Three keys and four indicator lamps sit under the back cover of a waterproof prosthetic hand. One soft pad must cover them all, pass on the presses and keep water out.

Datum: the face of the circuit board, with the origin at the pad's centre.

- Switches at 0 and ±9.6 mm on the long middle line, up to 2.1 mm tall.
- Lamps at ±5.3 mm across and ±4.8 mm along; their light must show.
- Cover: an opening of 16 × 32 mm with 6.5 mm corners. Round it on the inside is a recess 1.6 mm wide, whose ledge is 1.0 mm above the board. Screws clamp the board against the cover.
- The hand's outer surface is about 4.7 mm above the board at the pad's centre. Along the opening it slopes, from 5.5 mm at the wrist end to 4.1 mm at the finger end. Keys must be found by touch.
- IP67, skin contact, -10 to 45 °C.
- 200 a year.

One silicone moulding does the work of keys, lamp windows and gasket, and silicone stays soft at -10 °C.

The seal is the rim. It reaches 1.4 mm beyond the opening and is 1.25 mm thick in a 1.0 mm gap, so clamping the board squeezes it by a fifth all round.

The body fills the opening and rises to 5.0 mm. That is 0.3 mm proud of the hand at the centre and 0.9 mm at the finger end, but 0.5 mm below it at the wrist end. Each key has a raised ring of 8.2 mm and a raised centre, so a finger finds it without looking. The ring's top is at 5.4 mm, so even the key nearest the wrist stands out of the hand, by 0.1 to 0.5 mm.

Under each key the pad is hollowed to a skin 1 mm thick and 7.4 mm across. A 3 mm plunger hangs from it and ends 2.15 mm above the board, just clear of the switch. The thin ring round the plunger flexes, so a press on one key doesn't reach the next.

Over each lamp the pad is thinned to 0.8 mm from both sides; light passes, and there is no hole to seal.

The model, in CadQuery:

```python
"""Keypad. Three keys and four lamp windows; z points out of the back of the hand."""

import cadquery as cq

KEYPAD = (16, 32, 6.5)
KEY_PITCH = 9.6
KEYPAD_X = (-23.5, -19.1, -18.1)
LAMPS = [(y, z) for y in (-5.3, 5.3) for z in (-4.8, 4.8)]


def tablet(w, h, radius, height):
    return cq.Workplane("XY").rect(w, h).extrude(height).edges("|Z").fillet(radius)


def at_height(z):
    return cq.Workplane("XY", origin=(0, 0, z))


top, flange = KEYPAD_X[2] - KEYPAD_X[0], KEYPAD_X[2] - KEYPAD_X[1]
keys = [(0, k * KEY_PITCH) for k in (-1, 0, 1)]
width, length, radius = KEYPAD
rim = 1.4

part = tablet(width, length, radius, top - 0.4).faces(">Z").edges().fillet(0.8)
# the rim is squeezed by the key board
part = part.union(tablet(width + 2 * rim, length + 2 * rim, radius + rim, flange + 0.25))

part = part.union(at_height(top - 0.4).pushPoints(keys).circle(8.2 / 2).circle(6.6 / 2).extrude(0.4))
part = part.union(at_height(top - 0.4).pushPoints(keys).circle(4 / 2).extrude(0.3))

part = part.cut(at_height(top - 0.8).pushPoints(LAMPS).circle(1.8 / 2).extrude(0.8))
part = part.cut(at_height(0).pushPoints(keys).circle(7.4 / 2).extrude(2.15))
part = part.cut(at_height(0).pushPoints(keys).circle(7.4 / 2).circle(3 / 2).extrude(top - 1.4))
part = part.cut(at_height(0).pushPoints(LAMPS).circle(3.4 / 2).extrude(top - 1.6))

result = part
```
